Inside a toy robot's torso, a battery holder 62 × 24.5 × 12 mm, 29 g with its cells, must stay put when a child turns the robot over, yet its cells and switch must be free from behind. From the centre line, the chest's face and the table, in mm: the holder stands on its long edge at height 93, on a crotch 37 wide, with its closed side at 4.5 and its open side at 16.5; the chest's inner face is at 1 and a lining sheet's at 38. That lining is held by hooks, 10 wide and 1 thick, 24 out at height 70, which slide down 5 and have room for one more sheet. The leads leave at one end of the holder. No glue or tools are allowed; 10,000 a year.

The holder needs a fence round its foot and something over its top, with nothing across its open side. I use one blank of 1 mm card, die-cut and creased.

A plate bridges the crotch with its top at 98 mm. Its window is 0.3 mm larger than the holder all round, and a further cut-out behind frees the lower cell and the switch. The front leg stands against the chest. The rear leg runs down beside the crotch to the hooks at 70 mm, which take it together with the lining.

A 12 mm strap, as wide as the holder is deep, folds up from the plate, crosses 0.3 mm above the holder and hooks into an eye at the other side. Its uprights stand 5 mm clear of the holder's ends, which leaves room for the leads.

The strap covers only the top, so cells can be changed with it shut.

CAD program (build123d, mm):

```python
"""Battery seat. A bridge over the crotch, with a window in which the battery holder stands and a strap over its top."""

from build123d import *

T = 1
CREASE_R = T  # inside a fold
FOLD = CREASE_R + T  # outside a fold
PLAY = 0.3  # between two sheets that slide past each other
TIGHT = 0.1  # where a lock seats
SLOT_W = T + 0.6
RELIEF = 3  # the narrowest waste beside a tab or prong
HOOK, SMALL_HOOK = 10, 6  # necks of the hooks, which pass their slots freely and are then slid home
HOOK_H, SLIDE, HOOK_LEAD = 5, 5, 1.5  # a hook's depth, its slide and its lead-in
TAB_INSET = 6  # from a sheet's edge to its folded hooks
TUCK_R = 5
BODY_D = 40
CROTCH_Z, LEG_GAP = 92, 35
BACK_Y = BODY_D - T
LINER_HOOKS = (20, 70)
SEAT_W, SEAT_Z = 70, 98  # the battery holder stands low and forward, so that the robot bears a tilt of 10 degrees
HOLDER_Y, STRAP_X = 4.5, 37  # the holder's closed side, and the legs of the strap over it
HOLDER_L = 62
HOLDER_W = 24.5
HOLDER_H = 12
X, Y, Z = Vector(1, 0, 0), Vector(0, 1, 0), Vector(0, 0, 1)


def at_x(x):
    """Sketch plane with y, z; it extrudes toward +x."""
    return Plane.YZ.offset(x)


def at_y(y):
    """Sketch plane with x, z; it extrudes toward the front."""
    return Plane.XZ.offset(-y)


def at_z(z):
    """Sketch plane with x, y; it extrudes upward."""
    return Plane.XY.offset(z)


def panel(u0, u1, v0, v1, side=None, r=TUCK_R):
    """A rectangle between its edges; the two corners toward side are rounded."""
    with BuildSketch() as sheet:
        with Locations(((u0 + u1) / 2, (v0 + v1) / 2)):
            Rectangle(abs(u1 - u0), abs(v1 - v0))
        if side:
            fillet(sheet.vertices().group_by(Axis((0, 0, 0), side))[-1], r)
    return sheet.sketch


def outline(*corners):
    """A straight-edged shape."""
    with BuildSketch() as shape:
        with BuildLine():
            Polyline(*corners, close=True)
        make_face()
    return shape.sketch


def hook(u, v, toward, nose, neck=HOOK, throat=T + TIGHT):
    """A hook with its root at u, v, standing out toward that angle; its nose points to the left (1) or right (-1), behind a sheet that fills its throat."""
    heel, toe, top = -neck / 2, neck / 2 + SLIDE - PLAY, throat + HOOK_H
    corners = [(0, heel), (top - HOOK_LEAD, heel), (top, heel + HOOK_LEAD), (top, toe - HOOK_LEAD), (top - HOOK_LEAD, toe),
               (throat + T, toe), (throat, toe - HOOK_LEAD), (throat, neck / 2), (0, neck / 2)]
    return outline(*[(a, nose * b) for a, b in corners]).moved(Location((u, v), toward))


def hook_slot(u, v, nose, neck=HOOK, wide=SLOT_W):
    """The slot for a hook whose nose points toward that angle; the neck seats on its end."""
    return panel(-neck / 2 - SLIDE - PLAY, neck / 2, -wide / 2, wide / 2).moved(Location((u, v), nose))


def crease(corner, length, one, other):
    """A square fold. corner: the middle of its outer edge, as if it were sharp; one, other: the ways in which the two panels leave it."""
    with BuildPart() as fold:
        with BuildSketch(Plane(Vector(corner) + (one + other) * FOLD, x_dir=-one, z_dir=one.cross(other))):
            Circle(FOLD)
            Circle(CREASE_R, mode=Mode.SUBTRACT)
            Rectangle(FOLD, FOLD, align=Align.MIN, mode=Mode.INTERSECT)
        extrude(amount=length / 2, both=True)
    return fold.part


side, astride, crotch, rear = SEAT_W / 2, LEG_GAP / 2 + T + PLAY, CROTCH_Z + T, BACK_Y - T
strap_y, strap_z = (HOLDER_Y, HOLDER_Y + HOLDER_H), crotch + HOLDER_W + PLAY + T
strap_mid, hook_y, bay = sum(strap_y) / 2, strap_y[1] - SMALL_HOOK / 2, HOLDER_L / 2 - RELIEF
with BuildPart() as seat:
    with BuildSketch(at_z(SEAT_Z - T)):
        add(panel(0, side, T + FOLD, rear - FOLD))
        add(panel(0, HOLDER_L / 2 + PLAY, strap_y[0] - PLAY, strap_y[1] + PLAY), mode=Mode.SUBTRACT)
        add(panel(-bay, bay, strap_y[1], rear - FOLD - RELIEF, Y), mode=Mode.SUBTRACT)  # the lower cell and the switch are free behind
    extrude(amount=T)
    add(crease((side / 2, T, SEAT_Z), side, Y, -Z))
    with BuildSketch(at_y(2 * T)):  # front leg, behind the chest
        add(panel(0, side, crotch, SEAT_Z - FOLD))
        add(panel(astride, side, crotch - RELIEF, crotch))
    extrude(amount=T)
    add(crease((side / 2, rear, SEAT_Z), side, -Y, -Z))
    with BuildSketch(at_y(rear)):  # rear leg, on the back's hook
        add(panel(0, side, crotch, SEAT_Z - FOLD))
        add(panel(astride, side, LINER_HOOKS[-1] - HOOK - RELIEF, crotch, -Y))
        add(hook_slot(LEG_GAP / 2 + TAB_INSET + T - TIGHT, LINER_HOOKS[-1], -90, wide=FOLD), mode=Mode.SUBTRACT)
    extrude(amount=T)
    mirror(about=Plane.YZ)
    with BuildSketch(at_z(SEAT_Z - T)):  # eye for the strap's hook
        add(panel(side, STRAP_X + PLAY + RELIEF, strap_y[0], strap_y[1] + SLIDE + PLAY + RELIEF, X, RELIEF))
        add(hook_slot(STRAP_X - T / 2, hook_y - TIGHT, -90, SMALL_HOOK), mode=Mode.SUBTRACT)
    extrude(amount=T)
    add(crease((-STRAP_X, strap_mid, SEAT_Z - T), HOLDER_H, X, Z))
    for way in (-1, 1):  # the strap's legs
        with BuildSketch(at_x(way * STRAP_X)):
            add(panel(*strap_y, SEAT_Z + (CREASE_R if way < 0 else TIGHT), strap_z - FOLD))
            if way > 0:
                add(hook(hook_y, SEAT_Z + TIGHT, -90, -1, SMALL_HOOK, T + 2 * TIGHT))
        extrude(amount=-way * T)
        add(crease((way * STRAP_X, strap_mid, strap_z), HOLDER_H, X * -way, -Z))
    with BuildSketch(at_z(strap_z - T)):
        add(panel(FOLD - STRAP_X, STRAP_X - FOLD, *strap_y))
    extrude(amount=T)

result = seat.part
```
